- A chiller's steel tank hangs by its rim between a deck below and a lid above. This part goes into both gaps: it seals vapour in and keeps rim and deck apart thermally.
- Datum: tank centre, mm.
- Rim, lid: 266 × 208 outside, corner radius 44. The rim is flat outward from 238 × 180, corner radius 30.
- Ten spacers, 7 mm in diameter, pass through at (±126, ±45), (0, ±97) and (±75, ±97).
- The spacers fix each gap at 2 mm.
- Tank at −20 to 100 °C, with water and glycol vapour but no pressure.
- The lid comes off for cleaning and must seal again.
- 3,000 a year, both gaps together.

The gap is fixed, so thickness sets the sealing force. A 3 mm sheet squeezed to 2 mm gives up a third of its height, enough to follow a thin drawn rim that is never quite flat. Solid rubber squeezed that far would bend the lid between its screws.

Closed-cell EPDM foam stands 100 °C and glycol, does not soak up water, and insulates the rim from the deck.

The ring covers the whole flat of the rim, 14 mm wide, and stops where the rim starts to curve into the tank. The ten holes are 7.6 mm, so the spacers drop through without dragging the foam into the gap. They sit in the middle of the ring and leave 3.2 mm of foam on either side, about the least that a steel-rule die cuts cleanly.

It is cut flat in one stroke.

CAD program (CadQuery, mm):

```python
"""Gasket."""

import cadquery as cq

SKIN = 1
TANK = (228, 170)
TANK_R = 25
DIE_R = 4
RIM = 19
SPONGE_T = 3
SPACER_HOLE = 7.6
LID_SCREWS = [(x, y) for x in (-126, 126) for y in (-45, 45)] + [(x, y) for x in (-75, 0, 75) for y in (-97, 97)]


def tank_block(grow):
    return (
        cq.Workplane("XY")
        .box(TANK[0] + 2 * grow, TANK[1] + 2 * grow, SPONGE_T, centered=(True, True, False))
        .edges("|Z")
        .fillet(TANK_R + grow)
    )


gasket = (
    tank_block(RIM)
    .cut(tank_block(SKIN + DIE_R))
    .faces(">Z")
    .workplane(origin=(0, 0, 0))
    .pushPoints(LID_SCREWS)
    .hole(SPACER_HOLE)
)

result = gasket
```
